A grill's heater slides fore and aft by 100 mm on a greased rail, beside roasting meat that spits fat. The rail is screwed to the left face of an upright steel plate that moves with the heater; its two blocks stay put. This piece moves with the plate and keeps fat off rail and blocks from above and from the front. Measured from the rail's axis, the blocks reach 22 mm up and down, and a fixed sheet lies 30.5 mm above. A wing hinged to the heater swings over this piece with its lower edge 29 mm above the axis, and the rim of a fixed deck lies under it, 36 mm below the axis. A fixed wall stands 28.5 mm to the left of the plate's face. The rail starts 6 mm behind the plate's front edge, and the plate is 394 mm long and ends 35 mm below the rail's axis. The heat is mild. 300 a year.

Fat comes from two sides, so the cover needs a roof and a front and nothing else: one sheet with one fold. It is 1.5 mm stainless 304, laser-cut, folded and welded along its edge to the moving plate, so no screw heads take up the little height there is.

The roof's top is 28 mm above the rail's axis. That leaves 4.5 mm over the blocks, 2.5 mm under the fixed sheet and 1 mm under the wing. It runs the plate's full 394 mm, so the rail stays covered wherever the heater stands. The front drops 63 mm to the plate's lower edge, 4.5 mm ahead of the rail's end and 1 mm above the deck's rim.

Both are 27.5 mm wide, which leaves a gap of 1 mm to the fixed wall: enough to slide past, and too narrow for much fat. The underside and rear stay open.

The model, in CadQuery:

```python
"""Carrier cover.

The origin is on the grill's floor, under the spit; z points up and -y to the front.
The rail's axis lies at z = 190, the moving plate's left face at x = -223 and its front edge at y = 36.
"""

import cadquery as cq

SHEET = 1.5
HOUSING_X = (-340, -251.5)
HEATER_HALF = 213
CARRIER_X = (-223, -HEATER_HALF)
CARRIER_Y = (36, 430)
CARRIER_Z = (155, 218)

(front, rear), (bottom, top) = CARRIER_Y, CARRIER_Z
start, end = HOUSING_X[1] + 1, CARRIER_X[0]

# the section of a folded sheet: the inside radius is SHEET
cover = (
    cq.Workplane("YZ", origin=(start, 0, 0))
    .moveTo(rear, top)
    .lineTo(front + 2 * SHEET, top)
    .tangentArcPoint((front, top - 2 * SHEET), relative=False)
    .lineTo(front, bottom)
    .lineTo(front + SHEET, bottom)
    .lineTo(front + SHEET, top - 2 * SHEET)
    .tangentArcPoint((front + 2 * SHEET, top - SHEET), relative=False)
    .lineTo(rear, top - SHEET)
    .close()
    .extrude(end - start)
)

result = cover
```
